- The thumb lock of an underwater scooter, read by a magnetic switch under a sealed deck. It works flooded, in salt and sand.
- Datum: the scooter's axis; the deck's top is z 2. Mid-travel faces −y, and it swings 11.5° either way.
- Inner guide: a wall of radius 17.5, up to z 7.1, with two notches 0.35 deep, 23° apart.
- Outer guide: the cover's inside, a cone of radius 27.6 at z 2 and 22.1 at z 16.6.
- The thumb reaches it through a slot 19.6 × 6.2 in the cover, centred at z 11.1. The slot's ends stop it, and the slot must stay covered.
- It carries a Ø3 × 7 spring plunger, 4.5 to 7.5 N, with a Ø2 ball; its face lies at radius 17.6, z 4.5.
- It also carries a Ø4 × 2 magnet, flat, at x 5.5, y −20.4, z 4.5.
- 20,000 a year.

Two curved walls already guide this part, so it needs no pin: a curved shoe rides between them, with 0.15 mm of play on the inside and 0.2 mm on the outside.

Glass-filled PA6 stands the sliding and the grit. The mould opens along the knob, so the plunger's bore and the magnet's pocket are formed without slides. Both inserts are bonded in.

The shoe is 4.8 mm high, enough to enclose the 3 mm plunger. Above it a 1.4 mm shutter follows the cover's cone and spans 40° either way. The slot takes about 24° and the swing 11.5°, so it stays covered at both ends.

The knob is 9 × 5.6 mm, which leaves about 10.6 mm of travel in the slot. Two grooves make three ribs for the thumb.

The ball leaves its notch at about 50° to the spring. Over the longer lever at the knob, the thumb needs 3 to 6 N; a gloved thumb should try it.

The model, in CadQuery:

```python
"""Slider. Drawn in the middle of its travel, looking to -y."""

import cadquery as cq

NOSE_INSIDE = ((27.6, 2), (22.1, 16.6))
SLOT_Z = 11.1
DECK_TOP = 2
MAGNET_D, MAGNET_T = 4, 2  # south pole down
KNOB_L = 9
KNOB_H = 5.6
KNOB_RIB_PITCH = 2.8
SHUTTER_SPAN, SHUTTER_T, SHUTTER_TOP = 40, 1.4, 15.8
TRACK_R, SHOE_T, SLIDER_MAGNET_AT = 17.5, 4.8, (5.5, -20.4)
PLUNGER_D = 3
PLUNGER_L = 7
PLUNGER_R = 17.6
DETENT_Z = DECK_TOP + 0.1 + SHOE_T / 2


def shutter_r(z):
    """The slider's face, 0.2 inside the nose shell."""
    (r0, z0), (r1, z1) = NOSE_INSIDE
    return r0 + (r1 - r0) * (z - z0) / (z1 - z0) - 0.2


def groove(x, z):
    """A thumb groove's section at height z."""
    r = shutter_r(z) + 2.8
    return [(x - 0.25, -r), (x - 0.9, -r - 1.6), (x + 0.9, -r - 1.6), (x + 0.25, -r)]


z0, z1 = DECK_TOP + 0.1, DECK_TOP + 0.1 + SHOE_T
knob_band = (
    cq.Workplane("XZ")
    .polyline([(shutter_r(z1) - 0.5, z1), (shutter_r(z1) + 3.7, z1), (shutter_r(SHUTTER_TOP) + 3.7, SHUTTER_TOP),
               (shutter_r(SHUTTER_TOP) - 0.5, SHUTTER_TOP)])
    .close()
    .revolve(360, (0, 0, 0), (0, 1, 0))
)
knob = (
    cq.Workplane("XZ", origin=(0, -TRACK_R - 3, SLOT_Z))
    .slot2D(KNOB_L + 0.2, KNOB_H + 0.2)
    .extrude(10, taper=1)
    .intersect(knob_band)
)
# two grooves leave three ribs for the thumb
for x in (-KNOB_RIB_PITCH / 2, KNOB_RIB_PITCH / 2):
    knob = knob.cut(
        cq.Workplane("XY", origin=(0, 0, z1))
        .polyline(groove(x, z1)).close()
        .workplane(offset=SHUTTER_TOP - z1)
        .polyline(groove(x, SHUTTER_TOP)).close()
        .loft()
    )

plunger_hole = (
    cq.Workplane("XZ", origin=(0, -PLUNGER_R - PLUNGER_L, DETENT_Z))
    .circle(PLUNGER_D / 2 + 0.04)
    .extrude(-(PLUNGER_L + 2))
)
magnet_slot = (
    cq.Workplane("XY", origin=(SLIDER_MAGNET_AT[0], SLIDER_MAGNET_AT[1] + 3, DETENT_Z))
    .slot2D(6 + MAGNET_D + 0.1, MAGNET_D + 0.1, 90)
    .extrude(MAGNET_T / 2 + 0.05, both=True)
)
slider = (
    cq.Workplane("XZ")
    .polyline([(TRACK_R + 0.15, z0 + 0.15), (shutter_r(z0) - 0.2, z0), (shutter_r(z0 + 0.8), z0 + 0.8),
               (shutter_r(SHUTTER_TOP), SHUTTER_TOP), (shutter_r(SHUTTER_TOP) - SHUTTER_T, SHUTTER_TOP),
               (shutter_r(z1) - SHUTTER_T, z1), (TRACK_R + 0.15, z1 - 0.15)])
    .close()
    .revolve(2 * SHUTTER_SPAN, (0, 0, 0), (0, 1, 0))
    .rotate((0, 0, 0), (0, 0, 1), -90 - SHUTTER_SPAN)
    .union(knob)
    .cut(plunger_hole)
    .cut(magnet_slot)
)

result = slider
```
